When a 690 V circuit breaker opens on up to 50 kA, the arc's rear root must climb from the fixed contact to behind a stack of arc plates. This part leads it there, one per pole. Heights are from the silver pad's centre, depths from the terminal's front face.

- Terminal: flat, up to 21 mm high, with M3 threads 14.5 mm high and 17 mm to each side.
- Silver pad: 3 mm thick, ends 7.5 mm high.
- Arcing pad: 3 mm thick, 19 mm wide, 9 to 20 mm high. The arc must leave it without a step.
- Rearmost arc plate: its back is 3 mm deep. Its notch is 60 mm wide from 29 to 39 mm high, then narrows. The plate ends 85 mm high.
- Insulating baffles stand 56 mm apart.
- Case: rear wall 9 mm deep, roof 86 mm high.
- 12,000 a year.

The runner carries current only while the arc burns, so 3 mm steel will do in place of copper. It is blanked and joggled, then nickel plated.

Its foot lies on the terminal and straddles the arcing pad in a slot 20 mm wide, open at the bottom. That leaves 0.5 mm round the pad, and the equal thickness makes the faces flush. Each limb is 14 mm wide with its screw in the middle. The holes are countersunk, so that no head stands in the arc's way.

From 29 to 42 mm high the strip slants back by 8.3 mm. There it passes through the rear plate's notch; at 48 mm wide it clears each leg by 6 mm. Above, it stands upright, 2.3 mm behind the last plate and 0.7 mm ahead of the case wall.

It ends level with the plates at 85 mm, so the root can follow the arc over their full height, and stays 1 mm under the roof.

The model, in CadQuery:

```python
"""Arc runner. Straddles the arcing pad, flush with it, and leads the arc's rear root up behind the plates.

z is up and y runs back. The silver pad's centre lies at z = 239, the terminal's front face at y = 250.
"""

from math import atan2, tan
import cadquery as cq

SIDES = (-1, 1)
RUNNER_SCREWS = [(s * 17, 253.5) for s in SIDES]
PAD_FACE = 247
ARC_Z = 253.5
ARC_PAD = (19, 11)
CHUTE_TOP = 327
ARC_TOP = CHUTE_TOP - 3
RUNNER_Y = 256.8

THICKNESS = 3
BEND_RADIUS = 3

wide, high = ARC_PAD
half = THICKNESS / 2
foot_y = PAD_FACE + half

# The sheet's corners lie off its middle line's bends, along z
shift = half * tan(atan2(RUNNER_Y - foot_y, 281 - 268) / 2)
lower_rear = (foot_y + half, 268 - shift)
upper_rear = (RUNNER_Y + half, 281 - shift)
upper_front = (RUNNER_Y - half, 281 + shift)
lower_front = (foot_y - half, 268 + shift)


def bend_edge(corner):
    return cq.selectors.NearestToPointSelector((0, *corner))


# Bent sheet
runner = (
    cq.Workplane("YZ")
    .polyline([
        (foot_y - half, 247),
        (foot_y + half, 247),
        lower_rear,
        upper_rear,
        (RUNNER_Y + half, ARC_TOP),
        (RUNNER_Y - half, ARC_TOP),
        upper_front,
        lower_front,
    ])
    .close()
    .extrude(24, both=True)
    .edges(bend_edge(lower_rear) + bend_edge(upper_front))
    .fillet(BEND_RADIUS)
    .edges(bend_edge(lower_front) + bend_edge(upper_rear))
    .fillet(BEND_RADIUS + THICKNESS)
)

# Notch around the arcing pad
notch = (
    cq.Workplane("XY")
    .box(wide + 1, THICKNESS, 2 * high + 1)
    .edges("|Y")
    .fillet(1)
    .translate((0, foot_y, ARC_Z - high / 2))
)
runner = runner.cut(notch)

# Seats for ISO 10642 heads
size = 3
runner = (
    runner.copyWorkplane(cq.Workplane("XZ", origin=(0, PAD_FACE, 0)))
    .pushPoints(RUNNER_SCREWS)
    .cskHole(2 * 0.55 * size, 2 * 1.12 * size, 90)
)

result = runner
```
